Design the half of a toy car's gear case that lies away from the wheel. x runs ahead of the wheel's axle, y across, z from the seam into this half.

- Other half: 22.4 wide from x −11.2 to 26, then a motor socket to 38. It has 1.6 mm holes, at least 2.6 deep, at (−8.7, ±8.7) and (24.3, ±9.2). Its 2 mm tapping screws at (23.5, ±6) reach z 6.5.
- Motor: along x at z 1.5, front face at x 26, 20.1 round, 15.1 over flats, boss 6.1.
- Turning 2 mm axle at x 0, ending at z 8.5 to 9. The gear on it has its face at z 2.6 and pushes with 10 N. A push on the wheel moves the axle 0.1 before it reaches this gear.
- Standing 2 mm pin at x 11.25, to z 9; its gear's face is at z 5.7.
- 3 mm through holes at (20.6, ±8.75).
- An elastic strap, 0.7 thick with a 5.6 wide window, pulls toward +x from x 31.8.
- 200,000 a year.

A bearing, a pin seat, a motor seat and a strap anchor in one piece, 200,000 times a year, call for a moulding. It is ABS, 10.2 deep without the hook, with 1.3 mm walls round the gears.

The axle runs in a 2.2 mm bore that ends at z 9.2, which is 0.2 past the longest axle at rest. The end of its boss, at z 2.65, takes the gear's push: 10 N on a ring of about 9 mm² is 1.1 MPa. Until then the axle moves 0.1 to the gear and 0.05 more to the boss, 0.15 in all; with room for only 0.1, the longest axle would touch the bore's floor first. Behind the bore, 1 mm of wall is left. A rib 5.4 high ties this boss to both side walls. The front pin's bore is 1.97, just tight enough to keep the pin upright during assembly.

Four 1.5 mm pegs locate the other half. The screws cut their thread in 1.6 mm holes, and the screw posts are cored from outside. The motor lies in a trough with 0.05 play at its flat and is centred by its boss.

The strap's hook has 1 mm under its lip. A window below the lip lets the core form it without a slide. A tab with a 2.7 mm hole stands at the rear.

The model, in CadQuery:

```python
"""Inner shell."""

import math
import cadquery as cq

SIDES = (-1, 1)  # the two signs of y; x points forward from the axle
DRAFT = 1
SLIGHT_DRAFT = 0.6  # in seats, on ribs and in bores
CASE_W = 22.4
CASE_FRONT = 26
CASE_R = 4
INNER_FACE = -8.7
SEAM = 1.5
CASE_WALL = 1.3
SOCKET_END = 38
SOCKET_FLAT = -INNER_FACE
MOTOR_PLAY = 0.05
MOUNT_X, MOUNT_PITCH, MOUNT_HOLE, MOUNT_BOSS = 20.6, 17.5, 3, 5  # TT gear motor's M3 mounting holes
SCREW_X, SCREW_PITCH, SCREW_BOSS = 23.5, 12, 4.2
CASE_SCREW_D = 2
MOUNTS = [(MOUNT_X, side * MOUNT_PITCH / 2) for side in SIDES]
SCREWS = [(SCREW_X, side * SCREW_PITCH / 2) for side in SIDES]
DOWELS = [(x, side * y) for x, y in ((-8.7, 8.7), (24.3, 9.2)) for side in SIDES]
DOWEL_D, DOWEL_L, DOWEL_POST = 1.5, 2, 3.6
SCREW_RELIEF = 3.4
TAB_L, TAB_W, TAB_T, TAB_HOLE = 5.2, 5, 3, 2.7
HOOK_TIP, HOOK_THROAT, HOOK_BACK = 30.3, 31.8, 33.3
HOOK_W, HOOK_GAP, HOOK_H = 5, 1, 2
PIN_D = 2
PIN_FOOT = -7.5
PIN_BOSS = 4.4
PIN_GRIP = 0.03  # only keeps the front pin upright for assembly: the closed case shuts it in at each end
PIN_RIB_T, PIN_RIB_H = 0.9, 5.4  # ties the axle's boss to both side walls
MODULE = 0.5
PINION_TEETH, WHEEL_TEETH = 15, 30  # the third and the fourth stage
PIN_X = MODULE * (PINION_TEETH + WHEEL_TEETH) / 2
RUN_PLAY, END_PLAY = 0.2, 0.1
CROWN_Z = -4.2
SECOND_Z = -1.1
MOTOR_D, MOTOR_FLATS = 20.1, 15.1
MOTOR_BOSS_D = 6.1


def lean(height, draft=DRAFT):
    return height * math.tan(math.radians(draft))


def cones(places, bottom_radius, top_radius, height, z=0):
    """Upright cones at the given places, standing on z."""
    cone = cq.Solid.makeCone(bottom_radius, top_radius, height, cq.Vector(0, 0, z))
    return cq.Workplane("XY").pushPoints(places).eachpoint(lambda loc: cone.moved(loc))


def bore(size, length, lead_in=0.3):
    """A hole up from z = 0 with a lead-in at its foot."""
    radius = size / 2
    return (
        cq.Workplane("XZ")
        .polyline([(0, 0), (radius + lead_in, 0), (radius, lead_in), (radius, length), (0, length)])
        .close()
        .revolve(360, (0, 0, 0), (0, 1, 0))
    )


def drafted_block(x0, x1, width, height, draft=DRAFT, rear_radius=0):
    plan = cq.Sketch().rect(x1 - x0, width)
    if rear_radius:
        plan = plan.vertices("<X").fillet(rear_radius)
    return cq.Workplane("XY", origin=((x0 + x1) / 2, 0, 0)).placeSketch(plan).extrude(height, taper=draft)


def trough(x0, x1, radius, flat, axis):
    """A shell's share of the motor's section, round with a flat, from x0 to x1."""
    knee = (radius - lean(axis + 0.3), axis + 0.3)
    shoulder = (math.sqrt(radius**2 - flat**2), axis + flat)
    return (
        cq.Workplane("YZ")
        .workplane(offset=x0)
        .moveTo(-radius, 0)
        .lineTo(radius, 0)
        .lineTo(*knee)
        .radiusArc(shoulder, -radius)
        .lineTo(-shoulder[0], shoulder[1])
        .radiusArc((-knee[0], knee[1]), -radius)
        .close()
        .extrude(x1 - x0)
    )


def motor_room(axis):
    radius, flat = MOTOR_D / 2 + 2 * MOTOR_PLAY, MOTOR_FLATS / 2 + MOTOR_PLAY
    start, end = CASE_FRONT - lean(axis + flat, SLIGHT_DRAFT), SOCKET_END + 2
    return trough(start, end, radius, flat, axis).intersect(
        drafted_block(start, end, 2 * CASE_W, CASE_W, SLIGHT_DRAFT)
    )


def gear_room(depth, pin_bosses):
    floor, half = depth - CASE_WALL, CASE_W / 2 - CASE_WALL
    posts = [(DOWELS, DOWEL_POST, 0), (MOUNTS, MOUNT_BOSS, 0), (SCREWS, SCREW_BOSS, 0)]
    posts += [([(x, 0)], PIN_BOSS, top) for x, top in pin_bosses]
    room = (
        drafted_block(-half, CASE_FRONT - CASE_WALL, 2 * half, floor, rear_radius=CASE_R - CASE_WALL)
        .faces(">Z")
        .edges()
        .fillet(0.4)
    )
    for places, size, top in posts:
        room = room.cut(cones(places, size / 2, size / 2 + lean(floor - top), floor - top, top))
    return room


def case_shell(depth, axis, pin_bosses):
    flat = axis + SOCKET_FLAT
    body = (
        drafted_block(-CASE_W / 2, CASE_FRONT, CASE_W, depth, rear_radius=CASE_R)
        .faces(">Z")
        .edges("not >X")
        .fillet(0.4)
    )
    socket = trough(CASE_FRONT - 1, SOCKET_END, CASE_W / 2 - 0.05, SOCKET_FLAT, axis)
    saddle = MOTOR_BOSS_D / 2 + MOTOR_PLAY  # centres the motor by its boss
    body = (
        body.union(socket.intersect(drafted_block(0, SOCKET_END, 2 * CASE_W, CASE_W)))
        .cut(gear_room(depth, pin_bosses))
        .cut(motor_room(axis))
        .cut(trough(CASE_FRONT - 2, CASE_FRONT + 1, saddle + MOTOR_PLAY, saddle, axis))
    )
    # strap hook, and under its lip the window through which the core forms it
    hook = (
        cq.Workplane("XZ")
        .polyline([
            (HOOK_TIP, flat + HOOK_GAP),
            (HOOK_THROAT, flat + HOOK_GAP),
            (HOOK_THROAT, flat),
            (HOOK_BACK, flat),
            (HOOK_BACK, flat + HOOK_H),
            (HOOK_TIP, flat + HOOK_H),
        ])
        .close()
        .extrude(HOOK_W / 2, both=True)
        .edges(">X and >Z")
        .fillet(1)
    )
    window = cq.Workplane("XY", origin=((HOOK_TIP + HOOK_THROAT) / 2, 0, flat - 2)).box(
        HOOK_THROAT - HOOK_TIP, HOOK_W, 2, centered=(True, True, False)
    )
    return (
        body.union(hook)
        .cut(window)
        .cut(cones(MOUNTS, MOUNT_HOLE / 2 + lean(depth, SLIGHT_DRAFT), MOUNT_HOLE / 2, depth))
    )


depth, pin_floor = SEAM - INNER_FACE, SEAM - PIN_FOOT
axle_boss, pin_boss = SEAM - SECOND_Z + END_PLAY / 2, SEAM - CROWN_Z + END_PLAY / 2

shell = case_shell(depth, SEAM, [(0, axle_boss), (PIN_X, pin_boss)])
shell = shell.union(drafted_block(-CASE_W / 2 - TAB_L, -CASE_W / 2 + 0.5, TAB_W, TAB_T))
shell = shell.cut(
    cq.Workplane("XY", origin=(-(CASE_W + TAB_L) / 2, 0, 0)).circle(TAB_HOLE / 2).extrude(TAB_T)
)

floor, root = depth - CASE_WALL, PIN_RIB_T / 2 + lean(PIN_RIB_H, SLIGHT_DRAFT)
rib = (
    cq.Workplane("XZ")
    .polyline([
        (-PIN_RIB_T / 2, floor - PIN_RIB_H),
        (PIN_RIB_T / 2, floor - PIN_RIB_H),
        (root, floor),
        (-root, floor),
    ])
    .close()
    .extrude((CASE_W - CASE_WALL) / 2, both=True)
)
shell = shell.union(rib)

# the axle's bearing; its boss takes a push on the wheel, through the second gear, before the axle's end can touch
shell = shell.cut(
    bore(PIN_D + RUN_PLAY, pin_floor + 2 * END_PLAY - axle_boss).translate((0, 0, axle_boss))
)
shell = shell.cut(bore(PIN_D - PIN_GRIP, pin_floor - pin_boss).translate((PIN_X, 0, pin_boss)))

shell = (
    shell.cut(cq.Workplane("XY").pushPoints(SCREWS).circle(0.4 * CASE_SCREW_D).extrude(depth))
    .cut(cones(SCREWS, CASE_SCREW_D / 2 + 0.1, CASE_SCREW_D / 2 - 0.3, 0.4))
    .cut(cones(SCREWS, 1.15, 1.2, SCREW_RELIEF, depth - SCREW_RELIEF))
)

shell = shell.union(cq.Workplane("XY").pushPoints(DOWELS).circle(DOWEL_D / 2).extrude(-DOWEL_L))
shell = shell.faces("<Z").edges().chamfer(0.3)

result = shell
```
